What opens and shuts each valve in our plunger pump is a loose disc, and we need 18,000 of them a year. It closes a 22 mm hole in a flat stainless seat whose face is 26.8 mm across. Shut, it holds 138 bar. A cage guides its edge in a bore that narrows from 26.6 to 26.3 mm. A coil spring, 19 mm outside and 16.6 mm inside, pushes on its back with 7.5 N and has to stay centred. Measured from the seat's face, the spring's end rests at 4 mm, and a fixed post stops the disc's back at 10.5 mm; the lift must be 4 mm. It moves 24 times a second in fresh water up to 60 °C.

Flat on flat needs no alignment, so the disc has a plain face, ground after turning. The material is 316 bar, for the water and the constant landing.

It is 26 mm across, which covers the seat's hole by 2 mm all round and slides in the cage with 0.15 mm or more on each side. The plate is 4 mm thick. Taken as a plain plate over the 22 mm hole, it bends to 1.24 x 13.8 x 11² / 4² = 129 MPa, below the steel's yield of about 200.

A 16 mm boss on the back rises to 6.5 mm. It centres the spring, stiffens the middle, and meets the post after exactly 4 mm. The whole disc weighs about 21 g, so a light spring can shut it. The boss and the plate's upper edge are chamfered; the edge of the sealing face stays sharp.

CAD program (FreeCAD, mm):

```python
"""Valve disc."""

import FreeCAD as App
import Part
from FreeCAD import Vector

DISC_D = 26
DISC_T = 4
DISC_BOSS = (16, 6.5)


def disc_profile():
    boss, height = DISC_BOSS
    return [(boss - 1, height), (boss, height - 0.5), (boss, DISC_T), (DISC_D - 0.8, DISC_T), (DISC_D, DISC_T - 0.4), (DISC_D, 0)]


corners = [(0, DISC_BOSS[1]), *disc_profile(), (0, 0)]

points = [Vector(d / 2, 0, z) for d, z in corners]
profile = Part.Face(Part.makePolygon(points + points[:1]))
result = profile.revolve(Vector(0, 0, 0), Vector(0, 0, 1), 360)
Part.show(result)
```
